A servo motor stands beside the cylinder of a platform leg and drives it by belt. The piece wanted here carries the motor and sets the belt's tension. 300 a year.

Datum: screw axis on the housing's top face; "out" is toward the motor.
- Housing top: 124 mm wide, from 190 mm out to 52 mm in. Threads: M6 at (±50, 35 out and 25 in), M5 at (±45, 180 out).
- A 75 mm square bearing block with 6 mm corners stands on the datum. It has an M5 thread facing inward, 6 mm up.
- Motor: 6.5 kg, 110 mm square flange, 95 × 5 mm spigot, four M8 screws on a 130 mm circle, 55 mm shaft pointing down. Its axis is 117.5 mm out.
- The belt cover's upper face is 38 mm below the datum; the shaft must clear it.
- Travel: 14 mm inward to free the belt, 2 mm outward to tension it. The drive's belt pull peaks at 335 N.

Sliding the whole motor avoids an idler. The plate is 6061, 12 mm thick, with the housing's outline, and the bearing block itself is the guide. A window 75.6 mm wide leaves 0.3 mm on each side of the block, and its 91 mm length gives the travel of 14 and 2 mm.

Straight on a 12 mm plate, the 55 mm shaft would end 43 mm below the housing's top and hit the cover. A 7 mm pad under the motor brings it to 36 mm, 2 mm clear. The pad also gives the M8 threads 19 mm of metal.

Four slots for M6 screws are 16 mm longer than wide, so the plate can slide fully with these screws only loosened. The two at the outer end allow just ±2 mm, and their screws come out for a belt change. A 5.5 mm hole through the inner bar takes a draw screw into the block, which pushes the plate outward. All of it is milled from flat bar.

The part in build123d (millimetres):

```python
"""Motor plate. Slides on the housing, guided by the bearing block in its window; the draw screw pulls it outward to tighten the belt."""

from build123d import *

CLEAR = {4: 4.5, 5: 5.5, 6: 6.6, 8: 9}
LEAD_IN = 0.5  # chamfer of bores and spigots
HOUSING_W, HOUSING_OUT, HOUSING_IN, HOUSING_CORNER = 124, 190, 52, 3
WALL_X = 50  # screws stand in the middle of the side walls
PLATE_T = 12
PLATE_SCREWS = [(s * WALL_X, y) for s in (-1, 1) for y in (-35, 25)]
PLATE_SINK = 8
PLATE_SINK_W = 13
END_SCREWS = [(-45, -180), (45, -180)]  # hold the plate's outer end down, and come out for a belt change
END_SINK = 3.5
END_SINK_W = 10.5
SLACK, TAKE_UP = 14, 2  # the plate's travel from the tight belt: in until the belt passes the pulleys' rims, and out
WINDOW_PLAY = 0.3
MOTOR_PAD = 7  # the motor stands on a pad of its own outline, so that its shaft ends 2 above the cover
BELT_PITCH = 5
BELT_TEETH = 77
PULLEY_TEETH = 30
MOTOR_Y = -(BELT_TEETH - PULLEY_TEETH) * BELT_PITCH / 2
MOTOR_W = 110
MOTOR_CORNER = 7
MOTOR_SPIGOT = 95
MOTOR_PCD = 130
MOTOR_HOLES = [(sx * MOTOR_PCD / 8**0.5, sy * MOTOR_PCD / 8**0.5) for sx in (-1, 1) for sy in (-1, 1)]
BARREL_W = 75
BARREL_CORNER = 6
FLIP = Rot(180, 0, 0)


def rounded_rectangle(width, y0, y1, radius, z=0):
    with BuildSketch(Plane.XY.offset(z)) as sketch:
        with Locations((0, (y0 + y1) / 2)):
            RectangleRounded(width, y1 - y0, radius)
    return sketch.sketch


def places(points, z, up=True):
    """Places on a face at height z that looks up or down."""
    return [Pos(x, y, z) if up else Pos(x, y, z) * FLIP for x, y in points]


WINDOW = (BARREL_W + 2 * WINDOW_PLAY, -BARREL_W / 2 - SLACK, BARREL_W / 2 + TAKE_UP, BARREL_CORNER)
PLATE_SLOTS = [  # centres, travel, width, width and depth for the head
    ([(x, y - (SLACK - TAKE_UP) / 2) for x, y in PLATE_SCREWS], SLACK + TAKE_UP, CLEAR[6], PLATE_SINK_W, PLATE_SINK),
    (END_SCREWS, 2 * TAKE_UP, CLEAR[5], END_SINK_W, END_SINK),
]
PLATE_MOTOR_HOLES = [(x, MOTOR_Y + y) for x, y in MOTOR_HOLES]
PLATE_PAD = (MOTOR_W, MOTOR_Y - MOTOR_W / 2, MOTOR_Y + MOTOR_W / 2, MOTOR_CORNER)

with BuildPart() as plate:
    extrude(rounded_rectangle(HOUSING_W, -HOUSING_OUT, HOUSING_IN, HOUSING_CORNER), PLATE_T)
    extrude(rounded_rectangle(*PLATE_PAD, PLATE_T), MOTOR_PAD)
    extrude(rounded_rectangle(*WINDOW), PLATE_T, mode=Mode.SUBTRACT)
    with Locations((0, MOTOR_Y, PLATE_T + MOTOR_PAD)):  # the spigot of a 110 frame motor, H7
        CounterSinkHole(MOTOR_SPIGOT / 2, MOTOR_SPIGOT / 2 + LEAD_IN, counter_sink_angle=90)
    with Locations(*places(PLATE_MOTOR_HOLES, PLATE_T + MOTOR_PAD)):
        Hole(8 / 2)  # tapped M8
    for centres, travel, slot, sink_w, sink in PLATE_SLOTS:
        for width, depth in ((slot, PLATE_T), (sink_w, sink)):
            with BuildSketch(Plane.XY.offset(PLATE_T)):
                with Locations(*centres):
                    SlotCenterToCenter(travel, width, rotation=90)
            extrude(amount=-depth, mode=Mode.SUBTRACT)
    with Locations(Pos(0, HOUSING_IN, PLATE_T / 2) * Rot(-90, 0, 0)):  # for the draw screw
        Hole(CLEAR[5] / 2, HOUSING_IN)

result = plate.part
```
